When an inspection drone is carried with its arms out and its blades folded back, the ends of its front arms hit walls and door frames first. I need a soft bumper there. It is not meant for flight: the turning blades reach 248 mm past the arm's end face. Take the M3 thread in the arm's flat end face as datum, x outward, z up.

The end face is 34 wide. Its top edge, z 7, carries on inward as a flat surface. Above it the motor's bell turns: its underside is at z 9, and it overhangs the end face by 2 mm. Nothing may touch it. A 6 mm metal spacer, 3 long, and a 9 mm washer come with the screw.

Keep within 22 mm of the end face, because the folding arm swings past a skid; soft parts may brush it. The bumper must not turn on its single screw. It lives in sun, rain and frost. 300 a year.

A bumper has to give way gradually, so I use thin rubber shapes instead of a block. EPDM stands the weather, and a small mould serves 300 a year.

The bumper can't guard the drone in flight. The turning blades reach 228 mm beyond it and would strike a wall first, so keep clear of walls and people while they turn.

Ten fins, each 1.6 mm thick, stand round a hollow core and reach 20 mm out. They bend first; behind them three ribs, up to 25 mm wide, take the harder knocks.

The screw clamps on the 3 mm spacer. The rubber floor round it is 3.5 mm thick, so the washer squeezes it by 0.5 mm and holds it without crushing. The 9.4 mm bore lets the washer in.

A lip 12 mm wide reaches 2 mm back over the arm's top edge and stops the guard from turning. It is 1 mm thick and so stays 1 mm under the bell. An upright fin protects the bell's front; it starts at x 4, 2 mm clear of it.

The part in CadQuery (millimetres):

```python
"""Front tip guard."""

import cadquery as cq

SPACER_D = 6  # plain M3 spacers
POD_TOP = -5  # top edge of the pod, which is the arm's end; this and the screw's TIP_Z are heights from the arm tube's axis
TIP_Z = -12
TIP_FINS = 10
TIP_FLOOR = 3.5
TIP_BORE = 9.4
TIP_RIBS = (1.5, 4, 6.5, 9)
TIP_LIP = 1  # the lip lies on the pod, under the rim of the motor's bell
TIP_CREST_X = 4  # the upright fin starts here, clear of the bell
TIP_L = 20
TIP_FIN = [(8.5, 5), (9.5, 11), (TIP_L - 6, 15.5), (TIP_L - 5, 10), (TIP_L - 1, 12), (TIP_L, 9.5), (TIP_L - 4.5, 5)]  # x, radius


def panel(x, width, z0, z1, thickness):
    """A plate across the y axis; it grows from x toward +x."""
    return cq.Workplane("YZ", origin=(x, 0, (z0 + z1) / 2)).rect(width, z1 - z0).extrude(thickness)


lip, ribs = POD_TOP - TIP_Z, TIP_RIBS[:3]

guard = panel(0, 22, -10, 6, ribs[-1]).edges("|X").fillet(2)
for x in ribs:
    guard = guard.union(panel(x, 25, -11.5, 7, 1.5).edges("|X").fillet(2.5))
guard = guard.union(panel(-2, 12, lip, lip + TIP_LIP, 5))  # this lip lies on the pod and keeps it from turning
guard = guard.union(panel(0, 12, 5, lip + TIP_LIP, 3))

guard = guard.union(cq.Workplane("YZ").circle((TIP_BORE + 3) / 2).extrude(TIP_L - 4))
crest = (
    cq.Workplane("XZ")
    .polyline([(TIP_CREST_X, 5), (TIP_CREST_X, 13.8), (10, 16), (12.5, 5)])
    .close()
    .extrude(1.4, both=True)
)
guard = guard.union(crest)
fin = cq.Workplane("XZ").polyline(TIP_FIN).close().extrude(0.8, both=True)
for k in range(TIP_FINS):
    guard = guard.union(fin.rotate((0, 0, 0), (1, 0, 0), 360 / TIP_FINS * (k + 0.5)))

guard = guard.cut(cq.Workplane("YZ").circle(SPACER_D / 2).extrude(TIP_FLOOR))
guard = guard.cut(cq.Workplane("YZ", origin=(TIP_FLOOR, 0, 0)).circle(TIP_BORE / 2).extrude(TIP_L))

result = guard
```
